Design the seal between a robot's elbow housing and its rear cover. It keeps splashes out of the motor room and must survive the cover being taken off for service.

Datum: centre of the housing's round opening, 92 mm across, in a flat face; y across, z up.

- Cover rim: a wall about 2.5 mm thick. Its outside is |y/56|⁴ + |(z − 5)/h|⁴ = 1 above z = 5, with h = 62 − 0.04|y|. Below, the exponent is 5 and h = 67 − 0.04|y|.
- Four M3 screws at (±41, −44) and (±41, 46). Beside each, 3.6 mm to left and right, a 2.8 mm pin of the cover stands on the housing and holds the gap at 1 mm.
- A cable clamp's tab, 8 mm wide, lies on the housing from z = −56 up into the opening.

The cover is thin nylon, so it can't press hard. 100 a year.

A thin nylon cover on four small screws would bow over solid rubber, so I take soft closed-cell foam. It is 1.5 mm thick, and the 1 mm gap squeezes it by a third. It is cut by laser from sheet, which needs no tool.

The outer edge follows the cover's rim. The inner edge is the housing's own 92 mm opening, which leaves 10 mm at the sides. That is far more than the 2.5 mm wall needs, and the broad ring keeps its shape when a fitter lays it on.

Each screw and its two pins share one slot, 10.6 × 3.4 mm. Three separate holes would leave slivers of foam between them, and the pins must reach the housing to set the gap.

A 10 mm wide notch runs from the opening down to z = −56.5 and clears the clamp's tab. Below it 5.5 mm of foam remain, the narrowest place of the ring, still twice the rim's wall.

The part in FreeCAD (millimetres):

```python
"""Elbow gasket, drawn flat from the centre of the opening: the brief's y runs along -X here, its z along Y, and the thickness along Z."""

import FreeCAD as App
import Part
from FreeCAD import Vector
import math

FOAM_T = 1.5
STOP_PITCH = 7.2
CLEAR = {2: 2.4, 3: 3.4, 4: 4.5, 5: 5.5, 6: 6.6, 8: 9, 10: 11}
ELBOW_COVER_ROWS = [(-100, -53, 53, -58, 60, (4, 5), 5), (-73, -56, 56, -62, 67, (4, 5), 5)]
ELBOW_HATCH = 92
ELBOW_COVER_SCREWS = [(-41, -44), (41, -44), (-41, 46), (41, 46)]
ELBOW_CLAMP_Z = -52  # its screw, under the elbow cover


def stop_slot(x, y):
    h, r = STOP_PITCH / 2, CLEAR[3] / 2
    a, b = Vector(x - h, y - r, 0), Vector(x + h, y - r, 0)
    c, d = Vector(x + h, y + r, 0), Vector(x - h, y + r, 0)
    wire = Part.Wire([
        Part.LineSegment(a, b).toShape(),
        Part.Arc(b, Vector(x + h + r, y, 0), c).toShape(),
        Part.LineSegment(c, d).toShape(),
        Part.Arc(d, Vector(x - h - r, y, 0), a).toShape(),
    ])
    return Part.Face(wire).extrude(Vector(0, 0, FOAM_T))


def spline(points, start, end):
    """A cubic spline through points at parameters 0, 1, 2..., with the given end derivatives."""
    last = len(points) - 1
    slopes = [start] + [Vector(0, 0, 0)] * (last - 1) + [end]
    for _ in range(50):
        for k in range(1, last):
            slopes[k] = ((points[k + 1] - points[k - 1]) * 3 - slopes[k - 1] - slopes[k + 1]) * 0.25
    poles = [points[0], points[0] + start * (1 / 3)]
    for k in range(1, last):
        poles.append(points[k] * 2 - points[k + 1] + (slopes[k] * 2 + slopes[k + 1]) * (1 / 3))
    poles += [points[-1] - end * (1 / 3), points[-1]]
    curve = Part.BSplineCurve()
    curve.buildFromPolesMultsKnots(
        poles, [4] + [1] * (last - 1) + [4], [float(k) for k in range(last + 1)], False, 3
    )
    return curve.toShape()


def parted_section(x, y0, y1, z0, z1, n, mid):
    """The outline across X at x, laid flat: y0 to y1 wide at height mid, z0 to z1 high; n above and below: 2 an ellipse, 6 nearly square. Its halves lean away from a mould's parting at y = 0."""
    fine = []
    for k in range(401):
        t = math.pi * (0.5 - k / 400)
        high, power = (z1 - mid, n[0]) if t > 0 else (z0 - mid, n[1])
        y = y1 * round(math.cos(t), 12) ** (2 / power)
        z = mid + (high - math.copysign(0.04 * y, high)) * abs(math.sin(t)) ** (2 / power)
        fine.append(Vector(y, z, 0))
    run = [0.0]
    for a, b in zip(fine, fine[1:]):
        run.append(run[-1] + (b - a).Length)
    points = [fine[0]]
    for k in range(1, 14):
        s = run[-1] * k / 14
        i = max(j for j in range(400) if run[j] <= s)
        points.append(fine[i] + (fine[i + 1] - fine[i]) * ((s - run[i]) / (run[i + 1] - run[i])))
    points.append(fine[-1])
    step = run[-1] / 14
    halves = []
    for way in (1, -1):
        halves.append(spline(
            [Vector(way * p.x, p.y, 0) for p in points],
            Vector(way * step, -0.04 * step, 0),
            Vector(-way * step, -0.04 * step, 0),
        ))
    return Part.Wire(halves)


rim = Part.Face(parted_section(*ELBOW_COVER_ROWS[-1]))
gasket = rim.extrude(Vector(0, 0, FOAM_T))

# The opening, with its seam where the clamp's notch cuts it away
hatch = Part.makeCylinder(ELBOW_HATCH / 2, FOAM_T)
hatch.rotate(Vector(0, 0, 0), Vector(0, 0, 1), -90)
gasket = gasket.cut(hatch)

notch = Part.makeBox(10, 20, FOAM_T, Vector(-5, ELBOW_CLAMP_Z + 5.5 - 10, 0))
notch = notch.makeFillet(4.5, [e for e in notch.Edges if e.BoundBox.ZLength > FOAM_T / 2])
gasket = gasket.cut(notch)

for x, y in ELBOW_COVER_SCREWS:
    gasket = gasket.cut(stop_slot(x, y))

result = gasket
Part.show(result)
```
